Terminal for the earth wire of an outdoor meter box; one per box, 60,000 a year.

It sits at the lower edge of a flat steel bracket, on an M6 thread 9 mm in from that edge. Take this thread as datum. The fixing screw has a conical washer 14 mm across, and screw and washer together rise 6.1 mm above whatever they clamp. The space beyond the edge is free.

The wire comes from below, square to the edge and parallel to the bracket. It is bare copper, 14 to 2 AWG, at most 7.4 mm across, clamped by an M6 set screw 16 long that is turned from the front. The fixing screw must stay reachable with the wire in place, and the contact must stay good in damp air.

Seen from the side, the lug is an L: a low tang for the fixing screw and a taller block for the wire. That is one constant section, so it is extruded in 6061-T6, sawn 15 mm wide, drilled and tinned. The tin keeps aluminium from meeting bare copper in the damp.

The tang is 15 x 15 mm and 4.5 thick, just enough for the 14 mm washer. The block starts 7.5 mm from the screw and hangs mostly past the bracket's edge, so the fixing screw is open from the front.

An 8 mm hole takes the largest wire. Its centre is 9.5 up, so its lower side passes 1 mm above the tang, and the drill doesn't cut into it.

The block is 23 high. That leaves 9.5 mm of thread above the wire hole, more than one and a half diameters of the M6 set screw.

CAD program (OpenSCAD, mm):

```openscad
// Earth lug.

$fn = 96;

M6 = 6;
M6_CLEAR = 6.6;
EARTH_W = 15;
EARTH_L = 11;
EARTH_H = 23;
EARTH_TANG = 15;
EARTH_TANG_T = 4.5;
EARTH_WIRE = 8;
EARTH_WIRE_Z = 9.5;
EARTH_PORT = -(EARTH_TANG + EARTH_L) / 2;
eps = 0.01;

module earth_section() {
    translate([-EARTH_TANG / 2, 0])
        square([EARTH_TANG, EARTH_TANG_T]);
    translate([EARTH_PORT - EARTH_L / 2, 0])
        square([EARTH_L, EARTH_H]);
}

module lug() {
    difference() {
        rotate([90, 0, 90])
            linear_extrude(EARTH_W, center = true)
                earth_section();

        translate([0, 0, -eps])
            cylinder(d = M6_CLEAR, h = EARTH_TANG_T + 2 * eps);

        translate([0, EARTH_PORT, EARTH_WIRE_Z])
            rotate([90, 0, 0])
                cylinder(d = EARTH_WIRE, h = EARTH_L + 2 * eps, center = true);

        translate([0, EARTH_PORT, EARTH_WIRE_Z])
            cylinder(d = M6, h = EARTH_H - EARTH_WIRE_Z + eps);
    }
}

lug();
```
